- Petrol tank for a field robot that must run four hours at about 2.4 L/h: at least 9.6 L.
- Datum: centre of the deck's top, x toward the tank's side, z up, mm.
- Stands on the deck, whose edge has a radius of 455. Wheel wells of radius 238 cut in about (450, ±450).
- Feet of the frame's columns, 8 high, reach in to y = ±206 at x = 291.
- Engine and cooler need the room up to x = 240.
- A frame tube with hoses crosses above, x = 286 to 333, lowest at z = 204. At y = 0, the underside of the hose nearest the engine is at z = 213.
- Held by two 22 mm straps, 9° to either side of the x axis.
- Takes a weld-on filler neck with a 35.8 mm spigot. Its vented 60 mm cap must be reached from above, outside the tube.
- Takes a push-in outlet with a dip tube, for a 12 mm hole in the top, on the engine's side. It stands 19 mm high.
- Sun, shaking, spilt fuel.
- Ten a year.

Ten tanks a year of an odd shape suit rotational moulding: the mould is cheap, the tank comes out hollow in one piece, and HDPE stands petrol. The powder must be a UV-stabilised grade, or the sun makes it brittle.

The plan fills the room that the deck leaves. A flat face at x = 262 looks at the engine, the back is an arc of radius 440 just inside the deck's edge, and the length is 400. With a height of 186 and walls of 3.5 it holds about 10.6 L, and 18 mm remain below the hoses.

The mould parts at half the height, so the sides draw in by 1.5° both ways. Upright corners have a radius of 28 and the upper and lower edges 14, which helps the powder to coat them evenly.

The 36 mm neck hole is at (372, −135), so the cap clears the tube and its hoses. The outlet hole is at (292, 0), near the engine. Both are drilled after moulding.

The outlet sets the height. On a tank 192 high it would end only 2 mm below the hose above it, and a moulding of that height can come out 2 mm too tall, so the hose would rub on it. The height of 186 leaves 8 mm below the hose. The outlet's designer is asked to cut its dip tube 6 mm shorter than for a height of 192, to end 178 mm below the tank's top; that is 4.5 mm above the floor inside. The model below leaves out the dip tube.

The part in build123d (millimetres):

```python
"""Fuel tank."""

import math
from build123d import *

TANK_X, TANK_R, TANK_HALF, TANK_H, TANK_WALL, TANK_DRAFT = 262, 440, 200, 186, 3.5, 1.5
TANK_NECK_AT = (372, -135)
TANK_OUTLET_AT = (292, 0)
TANK_HOLES = (36, 12)  # for the neck and the outlet


def tank_body(inset):
    with BuildPart() as body:
        with BuildSketch(Plane.XY.offset(TANK_H / 2)) as plan:
            with BuildLine():
                corner = math.sqrt((TANK_R - inset) ** 2 - (TANK_HALF - inset) ** 2)
                Polyline((corner, TANK_HALF - inset), (TANK_X + inset, TANK_HALF - inset), (TANK_X + inset, inset - TANK_HALF), (corner, inset - TANK_HALF))
                ThreePointArc((corner, inset - TANK_HALF), (TANK_R - inset, 0), (corner, TANK_HALF - inset))
            make_face()
            fillet(plan.vertices(), 28 - inset)
        extrude(amount=TANK_H / 2 - inset, taper=TANK_DRAFT)
        fillet(body.edges().group_by(Axis.Z)[-1], 14 - inset)
        mirror(about=Plane.XY.offset(TANK_H / 2))
    return body.part


with BuildPart() as tank:
    add(tank_body(0))
    add(tank_body(TANK_WALL), mode=Mode.SUBTRACT)
    for at, d in zip((TANK_NECK_AT, TANK_OUTLET_AT), TANK_HOLES):
        with Locations((*at, TANK_H)):
            Cylinder(d / 2, 12, mode=Mode.SUBTRACT)

result = tank.part
```
